- Catches the tongue of a quarter-turn lock, so that a control cabinet's door stays shut.
- Datum: the lock's axis.
- Cabinet side wall: 2 mm steel, its inner face 48 mm from the datum.
- Tongue: 42 mm long from the axis, 18 mm wide. When shut it points at the wall, with its front face 2.5 mm behind the cabinet's front rim.
- The lock's nut lies within 15 mm of the datum.
- Only the pull of a hand and a soft door seal act on it.
- 80 a year.

A hand's pull over a few centimetres needs no more than sheet, so the keeper is cut from the same 2 mm DC01 as the cabinet wall and welded to it. Equal thicknesses are easy to weld.

It is a plain rectangle of 29 x 30 mm. It starts 19 mm from the lock's axis, 4 mm clear of the nut, and runs to the wall. The tongue's last 23 mm lie behind it. Its height covers the 18 mm tongue with 6 mm to spare above and below.

Set flush with the cabinet's rim, the 2 mm plate leaves 0.5 mm for the tongue to swing in. There are no holes or bends.

The part in CadQuery (millimetres):

```python
"""Cabinet keeper. x runs from the cabinet's middle: the lock's axis is at x = 253, y = 0. The face toward the tongue lies on z = 0."""

import cadquery as cq

TOWER_X = 330
LEG_W = 50
TOWER_GAP, CABINET_SHIM = 2 * TOWER_X - LEG_W, 2  # the cabinet sits between two legs, with a shim on each side
CABINET_W = TOWER_GAP - 2 * CABINET_SHIM
CABINET_T = 2
CABINET_LOCKS = [(253, 255), (253, -255)]

x0, x1 = CABINET_LOCKS[0][0] + 19, CABINET_W / 2 - CABINET_T

keeper = cq.Workplane("XY", origin=(x0, -15, 0)).box(x1 - x0, 30, CABINET_T, centered=False)

result = keeper
```
